A floor-cleaning robot needs two side walls for its frame, 4,000 a year. Each stands on the base plate and carries half of a tank shelf and of a top plate: 200 N at rest, three times that over thresholds.

Measure from the base plate's top, the wall's inner face and its middle along the robot. The top plate's underside is at 405 mm. M6 screws come down into the base 16 mm outboard, at ±70 and ±140. The top plate's M5 screws also come down 16 mm outboard, at 0 and ±135, and find their threads in this part. The shelf butts on the inner face, with its own M5 threads at height 118, at 0 and ±85. A bulkhead does the same at the front end, with M4 threads at heights 40, 215 and 375, 142 from the middle.

There are 30 mm free outboard. The air is damp, and two people lift the robot, so mass counts.

Both plates are screwed down outboard of the wall, so a channel with two outward flanges does the job in one piece. It is laser-cut from 3 mm 5052 aluminium and bent twice, and needs no coating in damp air. The flanges reach 27 mm from the inner face.

The bulkhead's holes are cut at both ends, so that one part, turned round, serves left and right. The top flange is too thin for M5 threads and has 6.4 mm holes for clinch nuts.

Four windows lighten the web. A 56 mm band stays between them for the shelf's screws. Beside the windows 112 mm of width remains, so 600 N makes only 2 MPa. The foot's bend sees more: 600 N x 14.5 mm on 320 x 3 mm is 18 MPa, still far below yield.

CAD program (CadQuery, mm):

```python
"""Upright, drawn as the left one: z from the floor, with the base plate's top at 185; x from the robot's middle, with the wall's inner face at 203; y from the wall's own middle, with the front toward -y."""

import cadquery as cq

SIDES = (1, -1)  # left, right
M4_FREE = 4.5
M5_FREE = 5.5
M6_FREE = 6.6
CLINCH_HOLE = {4: 5.4, 5: 6.4, 6: 8.7}  # for self-clinching nuts, wherever a sheet is thinner than its screw
CHASSIS_Z, CHASSIS_T = 181, 4
CHASSIS_TOP = CHASSIS_Z + CHASSIS_T
FRAME_TOP, FRAME_T = 593, 3
SHEET_T = 3
UPRIGHT_X, UPRIGHT_Y, UPRIGHT_HALF, FLANGE_X, FLANGE_SCREW_X = 203, 25, 160, 230, 219
FOOT_BOLT_Y, FRAME_SCREW_Y, SHELF_SCREW_Y, SHELF_SCREW_Z = (70, 140), (-135, 0, 135), (-85, 0, 85), 303  # from the upright's middle
BULKHEAD_SCREW_Y = -117
BULKHEAD_SCREW_Z = (225, 400, 560)

x, z0, z1 = UPRIGHT_X + SHEET_T, CHASSIS_TOP, FRAME_TOP - FRAME_T
wall = cq.Workplane("YZ", origin=(UPRIGHT_X, 0, 0))
foot = cq.Workplane("XY", origin=(0, 0, z0))
top = cq.Workplane("XY", origin=(0, 0, z1))

# Folded sheet, bent to an inside radius of its thickness
inside = (
    cq.Workplane("XY", origin=(x, 0, z0 + SHEET_T))
    .box(FLANGE_X - x, 2 * UPRIGHT_HALF, z1 - z0 - 2 * SHEET_T, centered=(False, True, False))
    .edges("|Y and <X")
    .fillet(SHEET_T)
)
part = (
    cq.Workplane("XY", origin=(UPRIGHT_X, 0, z0))
    .box(FLANGE_X - UPRIGHT_X, 2 * UPRIGHT_HALF, z1 - z0, centered=(False, True, False))
    .edges("|Y and <X")
    .fillet(2 * SHEET_T)
    .cut(inside)
)

# Windows
for z, height in ((246, 70), (447, 220)):
    part = part.cut(
        wall.pushPoints([(k * 64, z) for k in SIDES])
        .rect(104, height)
        .extrude(SHEET_T)
        .edges("|X")
        .fillet(12)
    )

# Screw holes in the wall
part = part.cut(
    wall.pushPoints([(k * (BULKHEAD_SCREW_Y - UPRIGHT_Y), z) for k in SIDES for z in BULKHEAD_SCREW_Z])
    .circle(M4_FREE / 2)
    .extrude(SHEET_T)
)
part = part.cut(
    wall.pushPoints([(y, SHELF_SCREW_Z) for y in SHELF_SCREW_Y])
    .circle(M5_FREE / 2)
    .extrude(SHEET_T)
)

# Screw holes in the flanges
part = part.cut(
    foot.pushPoints([(FLANGE_SCREW_X, k * y) for k in SIDES for y in FOOT_BOLT_Y])
    .circle(M6_FREE / 2)
    .extrude(SHEET_T)
)
part = part.cut(
    top.pushPoints([(FLANGE_SCREW_X, y) for y in FRAME_SCREW_Y])
    .circle(CLINCH_HOLE[5] / 2)
    .extrude(-SHEET_T)
)

result = part
```
